- **Job:** a vacuum gripper has two long, thin side plates that stand upright, 184 mm apart inside. Two of these pieces tie them together and keep them square when the robot swings.
- **Datum:** underside of the gripper's frame, midway between the side plates.
- **Side plates:** holes for M5 screws at heights of 68 and 100 mm, both on the piece's centre plane.
- **Above:** the underside of a deck, 140 mm up. The side plates are screwed to the deck's edges, in one row at a height of 146 mm.
- **Below:** air units up to 31 mm high stand right under the piece.
- **Through it:** 4 mm air tubes cross from the valve to the outer pickers, up to 60 mm off the middle and from about 70 to 105 mm high.
- **Load:** each piece sees 200 N sideways, acting 5.5 mm above the datum.
- **Mass:** as low as possible, since it comes off the payload.
- **Number:** 400 a year.

The tubes want an opening and the side plates want stiff corners, so this is a frame. It is 184 mm wide and 100 mm high, from 40 mm above the datum up to the deck, and clears the air units by 9 mm.

The piece isn't screwed to the deck, so the 200 N goes up through the side plates to the deck's screws, 140.5 mm above where it acts. I take the plates' joints at top and bottom as hinges, so this piece alone keeps them square. That is 28 N m, or 14 N m at each side plate. Over screws 32 mm apart it gives 440 N a screw.

I laser-cut it from 10 mm 6061 plate, which leaves 2.5 mm on each side of the M5 threads in its edges. The uprights are 18 mm wide because those threads are 12 mm deep and their drill goes further. The top and bottom bars are 12 mm: about 7 N m each gives 7,000 / (10 × 12² / 6) = 29 N/mm². The 148 by 76 mm opening has 12 mm corner radii and passes all the tubes.

The part in CadQuery (millimetres):

```python
"""Comb web, drawn lying flat: x runs across from the middle, y upward from the lower edge, which is 40 above the datum, and z through the thickness."""

import cadquery as cq

PITCH = {3: 0.5, 4: 0.7, 5: 0.8, 6: 1, 8: 1.25, 10: 1.5, 12: 1.75}  # ISO 261, coarse

COMB_WIDTH = 184
ADAPTER = (286, 12)
SPACER = (25, 55)
COMB_DECK = (306, 12)
SIDE_HEIGHT = 152
WEB, WEB_FRAME, WEB_SILL = 10, 18, 40
DECK_Z = -ADAPTER[1] - SPACER[1] - COMB_DECK[1]
RAIL_Z = -ADAPTER[1] - SPACER[1] - SIDE_HEIGHT
WEB_HEIGHT = DECK_Z - RAIL_Z - WEB_SILL
WEB_HOLES = [(-COMB_WIDTH / 2, y - WEB_SILL, WEB / 2) for y in (68, 100)]


def tapped(m, depth):
    """The cutter for a blind tapped hole that runs along +x from the origin."""
    r, core = m / 2, (m - PITCH[m]) / 2
    end = depth + 3 * PITCH[m]
    return (
        cq.Workplane("XY")
        .polyline([(-1, 0), (-1, r), (depth, r), (depth, core), (end, core), (end + 0.6 * core, 0)])
        .close()
        .revolve(360, (0, 0, 0), (1, 0, 0))
    )


def comb_web_blank():
    window = (
        cq.Workplane("XY")
        .center(0, WEB_HEIGHT / 2)
        .rect(COMB_WIDTH - 2 * WEB_FRAME, WEB_HEIGHT - 24)
        .extrude(WEB)
        .edges("|Z")
        .fillet(12)
    )
    return (
        cq.Workplane("XY")
        .center(0, WEB_HEIGHT / 2)
        .rect(COMB_WIDTH, WEB_HEIGHT)
        .extrude(WEB)
        .edges("|Z")
        .fillet(2)
        .cut(window)
    )


def make_comb_web():
    web = comb_web_blank()
    for spot in WEB_HOLES:
        hole = tapped(5, 12).translate(spot)
        web = web.cut(hole).cut(hole.mirror("YZ"))
    return web


result = make_comb_web()
```
